Two corrugated conduits end side by side on a robot's forearm. This part holds their ends and presses on the rubber grommets behind them.

Datum: the arm's flat inlet face, origin midway between the grommets, y along their line.

- Grommets: Ø20, at y = 12 and y = −12 mm, standing 1 mm out of the face. They seal only when pressed flush.
- Four leads pass each grommet, within a circle of Ø15.2.
- Conduits: Ø24 at y = 12, Ø19 at y = −12.
- M5 threads, 9.5 mm deep, at (16, 0), (0, −28) and (−15, −1).
- The conduits bend and twist at every stroke of the elbow, and must stay in. They need no seal.
- Coolant, dust. Needed: 400 a year.

Each conduit has to be pushed in by hand and then stay, so its socket has a lip that snaps into a corrugation. That calls for a tough, springy and slippery plastic: acetal, milled from plate, since 400 a year hardly justify a mould.

The plate is 12 mm thick. Each socket is 9 mm deep. Its lip, 1.5 mm high, is 0.8 mm smaller than the conduit, and the room behind is 0.2 mm larger, so the conduit can twist. The 3 mm floor below has a Ø16 hole that clears the leads and leaves a ring 2 mm wide to press the grommet flush.

Between the two sockets 2.3 mm of wall remain. The outline is a rounded polygon drawn closely round the sockets and the three Ø5.5 screw holes, 62 mm long.

CAD program (OpenSCAD, mm):

```openscad
// Conduit flange.

$fn = 96;
eps = 0.01;

LEAD = 0.5;  // lead-in chamfers
CLEAR_5 = 5.5;

CONDUIT_D = 24;
INNER_CONDUIT_D = 19;
INLET_SOCKETS = [[12, CONDUIT_D], [-12, INNER_CONDUIT_D]];  // place and conduit
INLET_PATTERN = [[16, 0], [0, -28], [-15, -1]];
INLET_T = 12;
FLANGE_CORNERS = [[7, -34], [23, 0], [16, 20], [8, 28], [-10, 28], [-23, -1], [-7, -34]];
CORNER_R = 6;

SOCKET_DEPTH = 9;
LIP_T = 1.5;
LEAD_HOLE_D = 16;


module conduit_flange_outline() {
    offset(r = CORNER_R) offset(delta = -CORNER_R) polygon(FLANGE_CORNERS);
}


// the lip of each socket snaps into a corrugation
module socket(d) {
    lip_r = (d - 0.8) / 2;
    behind_r = (d + 0.2) / 2;
    floor_z = INLET_T - SOCKET_DEPTH;

    rotate_extrude()
        polygon([
            [0, -eps],
            [LEAD_HOLE_D / 2, -eps],
            [LEAD_HOLE_D / 2, floor_z],
            [behind_r, floor_z],
            [behind_r, INLET_T - LIP_T],
            [lip_r, INLET_T - LIP_T],
            [lip_r, INLET_T - LEAD],
            [lip_r + LEAD + eps, INLET_T + eps],
            [0, INLET_T + eps]
        ]);
}


difference() {
    linear_extrude(INLET_T) conduit_flange_outline();

    for (s = INLET_SOCKETS)
        translate([0, s[0], 0]) socket(s[1]);

    // Screw holes
    for (spot = INLET_PATTERN)
        translate([spot[0], spot[1], -eps])
            cylinder(d = CLEAR_5, h = INLET_T + 2 * eps);
}
```
